Twelve power switches on a quadcopter's motor controller need cooling. Datum: the board's centre; z = 0 on top of the switches' thermal pads.

- Switches: two rows of six, 3.3 mm square, at y = ±15 and x = ±1.95, ±5.85 and ±9.75. An adhesive pad 23 x 4 mm covers each row and also holds the cooler.
- Spacers: hexagonal, 5.5 mm across flats, stand at (±15.25, ±15.25) and pass upward.
- Another board lies above, and its parts leave 2.6 mm of height.
- Each group of three switches serves one motor, at 27 A lasting.
- Air comes from the propellers' stream, only in flight.
- Low mass. Outdoor use.
- 3,000 a year.

With 2.6 mm of height there is no room for tall fins, so the plate has to spread the heat and the fins add what surface they can. Aluminium 6061-T6 conducts well and machines cleanly. The part is routed from sheet in one set-up, then anodised.

The base is 1 mm thick, 33 x 34 mm, with its corners cut away to pass the spacers by at least 0.4 mm. It covers both switch rows and joins them, so a hard-worked motor's switches share the whole plate.

Seven fins, 1.5 mm wide and 1.2 mm high, stand at 4.5 mm pitch. Five are 28 mm long. The outer two are 13 mm and stop short of the spacers. Their sides add about 400 mm² to the plate's 1,000 mm². The 3 mm gaps suit a sturdy cutter and let air through. Total height is 2.2 mm. Whether this holds 27 A must be tested in moving air.

CAD program (OpenSCAD, mm):

```openscad
// Heat sink.

$fn = 96;

SINK_T = 1;
FIN_H = 1.2;
FIN_T = 1.5;
FIN_PITCH = 4.5;
FINS = 7;
SINK_X = 16.5;      // half sizes of the cross
SINK_Y = 17;
SINK_NOTCH = 11.6;  // inner corner of each notch, in x and y
OUTER_R = 1;
INNER_R = 2;
FIN_L = 28;
END_FIN_L = 13;
eps = 0.01;

module outline() {
    offset(r = OUTER_R) offset(delta = -OUTER_R)
        offset(r = -INNER_R) offset(delta = INNER_R)
            union() {
                square([2 * SINK_X, 2 * SINK_NOTCH], center = true);
                square([2 * SINK_NOTCH, 2 * SINK_Y], center = true);
            }
}

// The outer fins stop short of the stack's spacers.
module fin_rows() {
    for (k = [0 : FINS - 1])
        translate([(k - (FINS - 1) / 2) * FIN_PITCH, 0])
            square([FIN_T, k == 0 || k == FINS - 1 ? END_FIN_L : FIN_L], center = true);
}

union() {
    linear_extrude(SINK_T) outline();
    translate([0, 0, SINK_T - eps])
        linear_extrude(FIN_H + eps) fin_rows();
}
```
